In a small robot's arms and neck, this piece carries the next limb section on a joint drive's output. 250 are needed a year.

Datum: joint axis along y, origin midway along the drive, next section toward −z.
- Drive: 58 mm diameter. Output face at y = −29.5, with a 12 mm spigot, six M3 threads on 23 mm and a 4 mm dowel on the same circle. The dowel is toward +z, the threads 30° from it and then every 60°.
- Next section: the same output pattern, at z = −55, facing up, with its dowel toward −y.
- The drive's plug sweeps a radius of 42 mm between the cheeks.
- A second cheek on an idler bearing closes the joint after the drive is in. It meets this piece at y = 27.5, with M4 holes at x = ±14 and a 4 mm dowel at x = 7, all at z = −51.
- At the elbows a 4 mm pin beside the output, at 24 mm radius and 2 mm past its face, must stop the joint at ±62° from +z.
- At one shoulder a 4 mm stop pin stands in the lower face at y = −31.5.
- Torque: 20 Nm about y, and 20 Nm about z.

The drive has to slide in from the side, so the piece is an angle: one cheek and a foot, with the other end left open for the second cheek. It is milled from 7075-T6, and the pilot bores keep both output patterns in place.

The cheek is 6 mm thick and narrows from a 29 mm radius round the axis to the 40 mm wide foot. At that width 20 Nm gives 20,000 / (6 x 40² / 6) = 12.5 MPa, so stress doesn't set the thickness. The screws do: 3 mm under the M3 heads and 3 mm to sink them flush.

The foot is 8 mm thick. Its top lies 47 mm from the axis, 5 mm clear of the plug, and its end has 2 mm of metal on each side of the M4 threads.

The stop is an arc groove in the cheek's inner face, 4.6 mm wide and 2.5 deep, so it needs no extra piece. It leaves 3.5 mm of cheek.

The model, in FreeCAD:

```python
"""Fork."""

import math

import FreeCAD as App
import Part
from FreeCAD import Vector

PITCH = {3: 0.5, 4: 0.7}
CLEARANCE = {3: 3.4, 4: 4.5}
HEAD = {3: 5.5, 4: 7}
LEAD_IN = 0.4  # chamfer on bores, spigots and shaft ends
PIN, PIN_LENGTH = 4, 10  # dowels between frame pieces


def frame(at, z, x):
    z, x = Vector(*z), Vector(*x)
    return App.Placement(Vector(*at), App.Rotation(x, z.cross(x), z, "ZXY"))


def pos(x, y=0, z=0):
    return App.Placement(Vector(x, y, z), App.Rotation())


def polar(radius, degrees):
    angle = math.radians(degrees)
    return Vector(radius * math.cos(angle), radius * math.sin(angle), 0)


def bolt_circle(diameter, count):
    return [App.Placement(polar(diameter / 2, 360 * (k + 0.5) / count), App.Rotation()) for k in range(count)]


# Small drive
length = 58
spigot = 12
out_circle = 23
out_screw = 3
out_grip = 3
dowel = 4
span = (length + 1) / 2  # middle of a fork to each cheek

STOP_PLAY = 0.3  # each side of a stop pin in its groove

# Elbow stop
stop_pin = 4
stop_radius = 24
stop_sweep = 62  # degrees each way from the groove's middle
stop_depth = 2.5

ARM_STOP_RADIUS = 31.5

# A cheek on a drive's output, an idler cheek behind the drive, and between them a foot that faces -z.
FORK_FOOT = 8
reach = 55  # axis to the foot's face
width = 40
radius = 29
cheek = 6
pad = 2  # on the idler cheek, where it meets the foot

barrel = frame((0, -span, 0), (0, -1, 0), (0, 0, 1))
foot = frame((0, 0, -reach), (0, 0, 1), (0, -1, 0))
end = frame((0, span - pad, FORK_FOOT / 2 - reach), (0, 1, 0), (1, 0, 0))
arm_stop_pin = frame((0, -ARM_STOP_RADIUS, -reach), (0, 0, -1), (1, 0, 0))


def bore(diameter, z0, z1, *places):
    cylinder = Part.makeCylinder(diameter / 2, abs(z1 - z0), Vector(0, 0, min(z0, z1)))
    return [cylinder.transformed(place.toMatrix()) for place in places]


def seat(diameter, depth, place):
    """A bore with a lead-in, from the face at place along its z."""
    cone = Part.makeCone(diameter / 2 + LEAD_IN, diameter / 2, LEAD_IN)
    return bore(diameter, 0, depth, place) + [cone.transformed(place.toMatrix())]


def clearance_holes(d, grip, seats, room, play=0.5):
    """Holes in the clamped piece, with a counterbore of that room above the grip."""
    return (bore(CLEARANCE[d], -0.5, grip + room, *seats)
            + bore(HEAD[d] + play, grip, grip + room, *seats))


def tapped_depth(d, length, grip):
    return math.ceil(length - grip + 4 * PITCH[d])


def dowel_hole(place, depth=PIN_LENGTH / 2 + 2):
    """Behind the face at place."""
    return bore(PIN, 0, -depth, place)


def output_holes(place, thickness):
    """Where a link lies on an output flange: pilot bore, dowel hole and six screws."""
    seats = [place * hole for hole in bolt_circle(out_circle, 6)]
    return (seat(spigot, thickness, place)
            + bore(dowel, 0, thickness + 1, place * pos(out_circle / 2))
            + clearance_holes(out_screw, out_grip, seats, thickness - out_grip))


def stop_groove(place):
    """In the face at place, whose z points into the piece and whose x to the groove's middle."""
    half = stop_sweep - math.degrees(STOP_PLAY / stop_radius)
    r = stop_pin / 2 + STOP_PLAY
    inner, outer = stop_radius - r, stop_radius + r
    outline = Part.Wire([
        Part.Arc(polar(outer, -half), polar(outer, 0), polar(outer, half)).toShape(),
        Part.Arc(polar(outer, half), polar(stop_radius, half) + polar(r, half + 90), polar(inner, half)).toShape(),
        Part.Arc(polar(inner, half), polar(inner, 0), polar(inner, -half)).toShape(),
        Part.Arc(polar(inner, -half), polar(stop_radius, -half) + polar(r, -half - 90), polar(outer, -half)).toShape(),
    ])
    groove = Part.Face(outline).extrude(Vector(0, 0, stop_depth))
    return [groove.transformed(place.toMatrix())]


def cheek_outline(y):
    """A round head whose tangents run down to the corners of the foot."""
    x, top = width / 2, FORK_FOOT - reach
    turn = math.atan2(top, -x) + math.asin(radius / math.hypot(x, top))
    tx, tz = -radius * math.sin(turn), -radius * math.cos(turn)
    left, right = Vector(-tx, y, tz), Vector(tx, y, tz)
    corners = [left, Vector(-x, y, top), Vector(-x, y, -reach), Vector(x, y, -reach), Vector(x, y, top), right]
    edges = [Part.LineSegment(a, b).toShape() for a, b in zip(corners, corners[1:])]
    edges.append(Part.Arc(right, Vector(0, y, radius), left).toShape())
    return Part.Face(Part.Wire(edges))


fork = cheek_outline(-span).extrude(Vector(0, -cheek, 0))
fork = fork.fuse(Part.makeBox(width, 2 * span - pad, FORK_FOOT, Vector(-width / 2, -span, -reach))).removeSplitter()

holes = output_holes(barrel, cheek)
holes += output_holes(foot, FORK_FOOT)
holes += bore(4, 0, -tapped_depth(4, 16, cheek + pad), *[end * pos(side * (width / 2 - 6)) for side in (-1, 1)])
holes += dowel_hole(end * pos(7))
holes += stop_groove(barrel)
holes += dowel_hole(arm_stop_pin)

result = fork.cut(holes).removeSplitter()
Part.show(result)
```
